Beneath a turntable with six pockets, this fixed track raises the finished rice balls to be taken. Each pocket has a loose polyethylene lifter that comes down by its own weight. It rides on a nose of 6 mm radius, 2.6 mm thick, at a radius of 79 mm.

Heights are from the floor that the track stands on, and angles run the way the table turns, from the filling station. The noses must be lowest, at 2.5 mm, at 0 and 60 degrees, and 25.5 mm higher at 180, 240 and 300. The table moves in 60 degree steps of 0.33 s, at up to 360 degrees a second. Its underside clears the floor by 10 mm, except for a slot at radius 72.3 to 84.7 where the track may rise; the slot's roof is 28.7 mm above the floor. Three M4 screws hold it, at radius 70 and 55, 175 and 295 degrees. Water and stray rice reach it. Make 2,400 a year.

Acetal slides on polyethylene without grease, which has no place near food, and moulding makes the curved track directly.

The track is a wall 3.8 mm thick at radius 78.5, well inside the sides of the table's slot. At its highest, 28 mm, the track passes 0.7 mm under the slot's roof. It rises from 85 to 165 degrees, over two steps. Its slope grows and fades gently, so the ball isn't thrown, and at its steepest it is 25.5/110·1.33 = 0.31, or 17 degrees. A nose climbs that easily.

The way down must fit between the stations at 300 and 360, so it runs from 305 to 343 degrees, at up to 33 degrees. Even at the table's top speed that takes 0.106 s. A free fall of 25.5 mm takes 0.072 s, so the lifter is down in time.

The surface is shaped to the 6 mm nose, not just to its centre line. A flat ring, 2 mm thick from radius 64 to 83, carries the wall and takes the screws, whose heads stay below the table.

The part in build123d (millimetres):

```python
"""Ramp. The table's axis is z, and z = 0 is the floor that the ramp stands on. It is drawn turned: +x lies at 235 degrees from the filling station."""

import math
from build123d import *

FINE_DRAFT = 0.55  # polished faces and deep cores
WELL_FLOOR = 63
TABLE_X = -263
TABLE_TOP = 117
POCKET_R = 79
LIFT = 25.5
LIFTER_H = 26
NOSE_R = 6
RAMP_TURN, RAMP_SCREW_R, RAMP_WALL, RAMP_T = 235, 70, 3.8, 2
RAMP_RISE, RAMP_FALL, TRACK_BLEND = (85, 165), (305, 343), 0.25  # table angles; a track gains and loses its slope over this share of a flank
CLEAR = {2.2: 2.4, 2.9: 3.2, 3: 3.4, 3.5: 3.9, 4: 4.5}  # clearance holes


def tan(angle):
    return math.tan(math.radians(angle))


def polar(radius, angle, centre=(0, 0)):
    return centre[0] + radius * math.cos(math.radians(angle)), centre[1] + radius * math.sin(math.radians(angle))


def heading(a, b):
    return math.degrees(math.atan2(b[1] - a[1], b[0] - a[0]))


def ease(angle, start, end):
    """How far a track has risen, from 0 to 1: its slope grows, holds, and falls again."""
    u, blend = min(max((angle - start) / (end - start), 0), 1), TRACK_BLEND
    near = min(u, 1 - u)
    risen = (near**2 / (2 * blend) if near < blend else near - blend / 2) / (1 - blend)
    return risen if u < 0.5 else 1 - risen


TABLE_AT = (TABLE_X, 0)
RAMP_SCREWS = [polar(RAMP_SCREW_R, RAMP_TURN + turn, TABLE_AT) for turn in (-60, 60, 180)]
RAMP_LOW = TABLE_TOP - LIFT - LIFTER_H


def level(z):
    return Plane.XY.offset(z)


def outline(plane, corners):
    """A face through corners (u, v), or (u, v, radius) where they are rounded."""
    with BuildSketch(plane) as face:
        Polygon(*[c[:2] for c in corners], align=None)
        for radius in {c[2] for c in corners if len(c) > 2}:
            fillet([v for v in face.vertices() if any(c[2:] == (radius,) and math.dist(c[:2], (v.X, v.Y)) < 1e-4 for c in corners)], radius)
    return face.sketch


def discs(plane, d, *centres):
    with BuildSketch(plane) as face:
        with Locations(*(centres or [(0, 0)])):
            Circle(d / 2)
    return face.sketch


def cut(sketch, amount):
    extrude(sketch, amount=amount, mode=Mode.SUBTRACT)


def spun(corners, mode=Mode.ADD):
    """Revolves corners (radius, z) about z."""
    revolve(outline(Plane.XZ, corners), Axis.Z, mode=mode)


def track(radius, wall, base, low, stroke, rise, fall, follower):
    """A cam ring on z = base. Its top is the envelope of a round follower on a radial axis, which rises and falls between these angles."""
    reach = math.floor(math.degrees(math.asin(follower / (radius + wall))))

    def lift(angle):
        return stroke * (ease(angle, *rise) - ease(angle, *fall))

    def top(r, angle):
        offsets = [k / 10 for k in range(-10 * reach, 10 * reach + 1)]
        return low + follower + min(lift(angle + turn) - math.sqrt(follower**2 - polar(r, turn)[1] ** 2) for turn in offsets)

    def section(angle):
        corners = []
        for side in (1, -1):
            z = top(radius + side * wall / 2, angle)
            corners += [(radius + side * wall / 2, base), (radius + side * (wall / 2 - (z - base) * tan(FINE_DRAFT + 0.1)), z)][::side]
        return outline(Plane.XZ.rotated((0, 0, angle)), corners)

    with BuildPart() as ring:
        for start, end in (rise, fall):
            count = round((end - start) / 4)
            loft([section(start + (end - start) * k / count) for k in range(count + 1)])
        revolve(section(rise[1]), Axis.Z, fall[0] - rise[1])
        revolve(section(fall[1]), Axis.Z, 360 + rise[0] - fall[1])
    return ring.part


rise, fall = ([angle - RAMP_TURN for angle in flank] for flank in (RAMP_RISE, RAMP_FALL))
with BuildPart() as ramp:
    spun([(RAMP_SCREW_R - 6, 0), (POCKET_R + 4, 0), (POCKET_R + 4, RAMP_T), (RAMP_SCREW_R - 6, RAMP_T)])
    add(track(POCKET_R - 0.5, RAMP_WALL, RAMP_T - 0.5, RAMP_LOW - WELL_FLOOR, LIFT, rise, fall, NOSE_R))
    cut(discs(level(0), CLEAR[4], *[polar(RAMP_SCREW_R, heading(TABLE_AT, at) - RAMP_TURN) for at in RAMP_SCREWS]), RAMP_T)

result = ramp.part
```
